Seal a needle to a glass syringe barrel at 68.9 bar with one small part that users can replace along with the needle.

The barrel's ground front face is the datum. A cone leads into its bore: 1.8 mm wide at the face, narrowing to 0.73 mm at 0.9 mm depth. The needle, 0.7 mm outside, runs through the middle. In front of the face a steel bore of 2.45 mm surrounds the part. A steel collar, 2.4 mm in diameter with a 0.75 mm hole, closes this room from the front and presses with about 100 N; its intended tight position is 2.5 mm from the glass. Sample touches the part: water, ethanol, acetone and other solvents from 10 to 80 °C. Every empty corner holds back sample, so leave few. 2,000 a year.

A gasket that fills its whole room cannot be blown out and leaves few pockets for sample. PTFE suits it: it resists the solvents and yields against both glass and needle. It is turned from rod, with nose and sealing face cut in line with the hole.

The body is 2.44 mm in diameter for the 2.45 mm bore, and 2.54 mm long where the collar leaves 2.5 mm. It therefore overfills the space by a little under 1 % and has to press outwards and onto the needle. The hole is 0.7 mm, the needle's own size.

100 N on the collar's 4.1 mm² end is about 24 MPa, about 3.5 times the 6.9 MPa to be sealed.

A tapered nose, 0.7 mm long, fills most of the glass cone. It stops 0.2 mm short of the narrow end, where it would become a feather edge.

The model, in CadQuery:

```python
"""Ferrule. From the face that lies on the glass; its nose fills the cone."""

import cadquery as cq

BORE = 0.73  # 25 uL in 60 mm
MOUTH_D = 1.8
MOUTH_L = 0.9
NEEDLE_D = 0.7
FERRULE_D, FERRULE_L, FERRULE_HOLE = 2.44, 2.54, NEEDLE_D

# half section as (r, z)
section = [
    (FERRULE_HOLE / 2, 0.7),
    ((MOUTH_D - (MOUTH_D - BORE) * 0.7 / MOUTH_L) / 2, 0.7),
    (MOUTH_D / 2, 0),
    (FERRULE_D / 2, 0),
    (FERRULE_D / 2, -FERRULE_L),
    (FERRULE_HOLE / 2, -FERRULE_L),
]

result = cq.Workplane("XZ").polyline(section).close().revolve(360, (0, 0), (0, 1))
```
